Four of these carry the column of a lifting manipulator clear of its base, one on each side. Heights are from the top of the foot plate, distances from the column's axis.

- Column: 200 mm square, 6 mm wall, its face at 100 mm and its lower end at 132 mm height. Plates back its walls at heights of 126 to 132 and 326 to 332 mm.
- Foot plate: level, 140 mm wide, from 232 to 560 mm. It has a 90 mm square drain opening centred at 305 mm.
- Foot bolts: M16 hexagon heads, 24 mm across flats, at 390 and 510 mm. Both must take a socket from above once everything is welded.
- Load: 18 kN up or down at the inner bolt.
- Wet floor, so no water may stay inside.
- Needed: 120 a year.

The load has to travel 290 mm sideways from the inner bolt to the column, which makes 18 × 0.29 = 5.2 kN m. A 140 × 120 × 4 mm hollow section, with its deeper side in the plane of bending, sees about 5.2 × 10⁶ / 82,500 = 63 MPa. S235 is enough.

The brace leans at 45°, so both ends are plain saw mitres: one level for the foot, one upright for the column. It is 338 mm long on its axis. It meets the column between heights of 140 and 338 mm, so both corners land close to the backing plates. Its 120 mm width leaves 10 mm on each side of the foot plate for welding.

The foot covers 240 to 438 mm and so encloses the inner bolt. A window 76 mm wide is milled in the outer wall, open at the foot, and a socket drops straight through it. It sits at the foot, where the bending is small. Water leaves through the foot plate's opening.

CAD program (CadQuery, mm):

```python
"""Brace, drawn along its own axis: z = 0 is where the axis meets the top of the foot plate, 339 mm from the column's axis.
z runs up toward the column at 45 degrees, and x points to the outer wall."""

import math
import cadquery as cq

COLUMN = (200, 200, 6)
BRACE, BRACE_FOOT, BRACE_WINDOW_W, BRACE_WINDOW_TO = (140, 120, 4), 339, 76, 45
BRACE_L = (BRACE_FOOT - COLUMN[0] / 2) * math.sqrt(2)


def hollow(section, length):
    w, h, wall = section
    centered = (True, True, False)
    outer = cq.Workplane("XY").box(w, h, length, centered=centered).edges("|Z").fillet(2 * wall)
    inner = (
        cq.Workplane("XY")
        .box(w - 2 * wall, h - 2 * wall, length, centered=centered)
        .edges("|Z")
        .fillet(wall)
    )
    return outer.cut(inner)


w = BRACE[0]

# side view between the two 45 degree mitres, which cross the axis at z = 0 and z = BRACE_L
mitred = (
    cq.Workplane("XZ")
    .polyline([(-w, w), (w, -w), (w, BRACE_L + w), (-w, BRACE_L - w)])
    .close()
    .extrude(BRACE[1], both=True)
)

# window over the foot bolt
window = (
    cq.Workplane("YZ", origin=(w / 2, 0, BRACE_WINDOW_TO - w / 2))
    .rect(BRACE_WINDOW_W, w)
    .extrude(-2 * BRACE[2])
    .edges("|X")
    .fillet(8)
)

result = (
    hollow(BRACE, BRACE_L + 2 * w)
    .translate((0, 0, -w))
    .intersect(mitred)
    .cut(window)
)
```
